This is the middle of a small electric aircraft's pod. It hangs under the wing and houses the electronics. Datum: x right, y forward from the wing's leading edge, z up from its flat underside; mm.

- Wing, chord 200: flat seat at z 0 behind y −20, round nose cradled ahead of it. Four M3 screws from above at x ±28, y −28 and −104.
- Motor mount over the trailing edge: two 2.2 tapping screws from below at x ±28, y −185. Its cover runs forward over the wing to y 60, and meets the tub's rim at z 7.
- Nose section: glued 10 lap, at y 60, leaning to y 28 at the belly. There the pod is 92 wide, with a flat belly 80 wide at z −52.
- Belly module: M3 screws from below at (±34, −16.5), (0, −55), (0, 8). It is open on top, reaches back to y −100.5 and has its own drain.
- Autopilot tray at z −42: screws at x ±17, y −10 and −96. Circuit board at z −39: x ±30, y 1.
- Landing: 21 N m at the nose joint, rim in tension.
- Rain must drain. 20 a year.

An open tub with posts, brackets and curved sides, 20 times a year, suits sintered PA12: no tooling, and every fitting grows from the wall. The wall is 0.9 mm to save mass. The tub is sintered standing on its tail, so that the flat belly doesn't curl.

The open top edge is the weak place, so a sill 5 mm wide and 1.2 mm thick runs round it. Its top lies at z 0, which is 7 mm below the rim ahead of the wing. It ends short of the nose joint, which leaves room for the glued lap to reach the rim, where the landing pulls hardest.

Each wing screw gets a heat-set insert in a bracket 8 mm wide and 6 mm deep. A 1.6 mm gusset under it leads the pull into side and belly. The wing is flat only behind y −50.6, and at the front screws its posts end at z 0.3. Over brackets that stop at z 0, the screws would pull the inserts up into a gap of 0.3 mm. So a round pad, 6.5 mm wide like the post and 0.3 mm high, stands on each front bracket, with the insert flush in its top. The module's inserts go in from inside, so its screws pull them onto a shoulder. Behind y −101 the belly rises to the trailing edge, to close the pod smoothly. A 4 mm hole at y −96 drains it into the module, whose own drain lets the water out.

CAD program (CadQuery, mm):

```python
"""Pod centre. The tub under the wing, which rises to the trailing edge."""

import math
import cadquery as cq

POD_WALL = 0.9
GAP = 0.5
BOND = 0.15
PILOT, CLEAR, HEAD_ROOM, BOSS = 1.7, 2.4, 4.6, 6  # for ST2.2 tapping screws, ISO 7049
M3_CLEAR = 3.4
M3_BOSS = 8
INSERT_D, INSERT_L = 4, 4  # hole for an M3 heat-set insert
FLAT_FROM, NOSE_Z = -50.6, 7
CLARK_Y = ((520, 4), (42, 17), (3.5, 111.5), (24, 24), (89, 19), (320, 14.5), (1170, 4.1))  # radius and turn of each arc, from the flat round the nose
BELLY, SPLIT, POD_JOINT, SILL, SILL_T, LAP = -52, NOSE_Z, 60, 5, 1.2, 10
POD_HALF, CROWN, SADDLE_FROM = 46, 40, -20
JOINT_FOOT, JOINT_KNEE = 28, -9  # the joint leans aft from this height down to the belly
ARCH = 0.9
ARCH_LIFT = (12 - 10 * ARCH) / 20  # puts the top of the arch at the crown
JOINT_ROW = (POD_JOINT, POD_HALF, 40, BELLY, CROWN)
BOAT_ROWS = ((-200, 31, 29.5, -3, CROWN), (-180, 34, 31.5, -12, CROWN), (-150, 37.5, 33.5, -30, CROWN), (-118, 40, 35.5, -48, CROWN), (-101, 41, 37, BELLY, CROWN))
TUB_ROWS = (BOAT_ROWS[-1], (-50, 43.5, 40, BELLY, CROWN), (-10, 45.5, 40, BELLY, CROWN), (15, *JOINT_ROW[1:]), (POD_JOINT + 2, *JOINT_ROW[1:]))
DRAIN_D = 4
BELLY_DRAIN_Y = -96
WING_SCREWS = tuple((x, y) for y in (-28, -104) for x in (-28, 28))
WING_PAD_D, WING_PAD_H = 6.5, 0.3  # on the two front brackets, up to the ends of the wing's posts
TAIL_SCREWS, TAIL_SCREW_SEAT = ((-28, -185), (28, -185)), -3
REAR_CUP_Y, FRONT_CUP_Y = -55, 8
PORT_X = 34
PORT_Y = -16.5
MODULE_SCREWS = ((-PORT_X, PORT_Y), (PORT_X, PORT_Y), (0, REAR_CUP_Y), (0, FRONT_CUP_Y))
MODULE_BOSS_TOP = -45.5
AVIONICS_TRAY_Z = -42
BOARD_Z = -39
AVIONICS_TRAY_SCREWS = tuple((x, y) for y in (-96, -10) for x in (-17, 17))
BOARD_Y = 26
BOARD_HOLES = (60, 50)
FAR = 400
ALL = (-FAR, FAR)


def about(middle, size):
    return middle - size / 2, middle + size / 2


def block(x, y, z):
    """A box between the given faces."""
    size = [abs(b - a) for a, b in (x, y, z)]
    return cq.Workplane("XY").box(*size).translate((sum(x) / 2, sum(y) / 2, sum(z) / 2))


def cylinders(spots, z, d, length):
    """Cylinders that start at the spots, upward or, with a negative length, downward."""
    return cq.Workplane("XY", origin=(0, 0, z)).pushPoints(spots).circle(d / 2).extrude(length)


def faired(rows, count):
    """Rows at even steps of their first column, on curves that pass through the given ones and never overshoot."""
    steps = [b[0] - a[0] for a, b in zip(rows, rows[1:])]
    rates = [[(v - u) / h for u, v in zip(a, b)] for a, b, h in zip(rows, rows[1:], steps)]
    slopes = [rates[0], *([2 * p * q / (p + q) if p * q > 0 else 0 for p, q in zip(a, b)] for a, b in zip(rates, rates[1:])), rates[-1]]
    out = []
    for i in range(count):
        t, k = i / (count - 1) * sum(steps), 0
        while k < len(steps) - 1 and t / steps[k] > 1:
            t, k = t - steps[k], k + 1
        t, h = t / steps[k], steps[k]
        out.append([(1 + 2 * t) * (1 - t) ** 2 * a + t * (1 - t) ** 2 * h * p + t * t * (3 - 2 * t) * b + t * t * (t - 1) * h * q for a, b, p, q in zip(rows[k], rows[k + 1], slopes[k], slopes[k + 1])])
    return out


def wing_section(inset):
    """Clark Y in (y, z), less a wall."""
    y, z, heading = FLAT_FROM, inset, 0
    section = cq.Workplane("YZ").moveTo(y, z)
    for radius, turn in CLARK_Y:
        r, turn = radius - inset, math.radians(turn)
        cy, cz = y - r * math.sin(heading), z + r * math.cos(heading)
        middle, end = ((cy + r * math.sin(a), cz - r * math.cos(a)) for a in (heading + turn / 2, heading + turn))
        section = section.threePointArc(middle, end)
        (y, z), heading = end, heading + turn
    return section.lineTo(y, inset).close()


def pod_section(y, half, belly_half, belly, crown):
    """A flat belly, sides that bulge, and a full round back."""
    widest = 0.13 * belly - 0.8
    shoulder = widest + ARCH * (crown - widest)
    top = crown + (crown - widest) * ARCH_LIFT
    section = (
        cq.Workplane("XZ", origin=(0, y, 0))
        .moveTo(-belly_half, belly)
        .lineTo(belly_half, belly)
        .bezier([(belly_half, belly), (half, (belly + widest) / 2), (half, widest)])
        .bezier([(half, widest), (half, shoulder), (half, top), (-half, top), (-half, shoulder), (-half, widest)])
        .bezier([(-half, widest), (-half, (belly + widest) / 2), (-belly_half, belly)])
        .wire()
        .val()
    )
    return cq.Face.makeFromWires(section).clean().outerWire()  # sides and back become one smooth curve


def inset_row(row, inset, slopes):
    return (row[0], *(size + way * inset * math.hypot(1, slope) for size, way, slope in zip(row[1:], (-1, -0.85, 1, -1), slopes)))


def pod_body(rows, inset=0.0, count=7):
    rows = faired(rows, count)
    level_end = [(0, 0, 0, 0)]
    slopes = level_end + [[(q - p) / (b[0] - a[0]) for p, q in zip(a[1:], b[1:])] for a, b in zip(rows, rows[2:])] + level_end
    sections = [pod_section(*inset_row(row, inset, slope)) for row, slope in zip(rows, slopes)]
    return cq.Workplane(obj=cq.Solid.makeLoft(sections))


def beyond_joint():
    """What lies ahead of the joint between tub and nose section."""
    lean = (POD_JOINT - JOINT_FOOT) / (JOINT_KNEE - BELLY)
    line = (JOINT_FOOT - 5 * lean, BELLY - 5), (POD_JOINT, JOINT_KNEE), (POD_JOINT, FAR)
    return cq.Workplane("YZ").polyline([*line, (FAR, FAR), (FAR, BELLY - 5)]).close().extrude(FAR, both=True)


def floor_posts(spots, top, d=BOSS):
    return cylinders(spots, BELLY + POD_WALL / 2, d, top - BELLY - POD_WALL / 2)


def pilots(spots, top, depth):
    return cylinders(spots, top, PILOT, -depth)


def insert_holes(spots, top, through):
    return cylinders(spots, top, INSERT_D, -INSERT_L).union(cylinders(spots, top, M3_CLEAR, -through))


board = [(x, BOARD_Y - BOARD_HOLES[1] / 2) for x in about(0, BOARD_HOLES[0])]
plan = [(half - SILL, y) for y, half, *_ in BOAT_ROWS[1:] + TUB_ROWS[1:]]
room = (
    pod_body(BOAT_ROWS, POD_WALL)
    .union(pod_body(TUB_ROWS, POD_WALL))
    .cut(block(ALL, (-FAR, TAIL_SCREWS[0][1] - 2), ALL))
    .cut(block(ALL, (-FAR, POD_JOINT - LAP - GAP), (-SILL_T, 0)))  # the sill ends short of the nose section's lap
    .union(
        cq.Workplane("XY", origin=(0, 0, -SILL_T - 1))
        .polyline([*plan, *((-x, y) for x, y in reversed(plan))])
        .close()
        .extrude(SILL_T + 2)
    )
    .cut(cylinders(TAIL_SCREWS, BELLY, M3_BOSS, -BELLY))
)
for x, y in WING_SCREWS:  # a bracket and a gusset under each wing screw
    side = math.copysign(1, x)
    bracket = block((x - side * M3_BOSS / 2, side * FAR), about(y, M3_BOSS), (-INSERT_L - 2, 0))
    gusset = (
        cq.Workplane("XZ", origin=(0, y, 0))
        .polyline([(x + side * 2.5, -1), (side * POD_HALF, -1), (side * POD_HALF, BELLY - 1), (side * (PORT_X - 1), BELLY - 1)])
        .close()
        .extrude(1.6 / 2, both=True)
    )
    room = room.cut(bracket).cut(gusset)

# flat under the wing, with a saddle round its nose
seat = (
    wing_section(-BOND)
    .extrude(FAR, both=True)
    .cut(block(ALL, (-FAR, SADDLE_FROM), ALL))
    .union(block(ALL, (-FAR, SADDLE_FROM), (0, FAR)))
)

tub = (
    pod_body(BOAT_ROWS)
    .union(pod_body(TUB_ROWS))
    .cut(room)
    .cut(block(ALL, ALL, (SPLIT, FAR)))
    .cut(seat)
    .cut(beyond_joint())
    .union(floor_posts(MODULE_SCREWS, MODULE_BOSS_TOP, M3_BOSS))
    .union(floor_posts(AVIONICS_TRAY_SCREWS, AVIONICS_TRAY_Z))
    .union(floor_posts(board, BOARD_Z))
    .cut(insert_holes(MODULE_SCREWS, MODULE_BOSS_TOP, 10))
    .union(cylinders(WING_SCREWS[:2], -1, WING_PAD_D, WING_PAD_H + 1))
    .cut(insert_holes(WING_SCREWS[:2], WING_PAD_H, WING_PAD_H + INSERT_L + 2))
    .cut(insert_holes(WING_SCREWS[2:], 0, INSERT_L + 2))
    .cut(pilots(AVIONICS_TRAY_SCREWS, AVIONICS_TRAY_Z, 6))
    .cut(pilots(board, BOARD_Z, 6))
    .cut(cylinders(TAIL_SCREWS, TAIL_SCREW_SEAT, HEAD_ROOM, -20))
    .cut(cylinders(TAIL_SCREWS, 1, CLEAR, -20))
    .cut(cylinders([(0, BELLY_DRAIN_Y)], BELLY - 1, DRAIN_D, 3))
)

result = tub
```
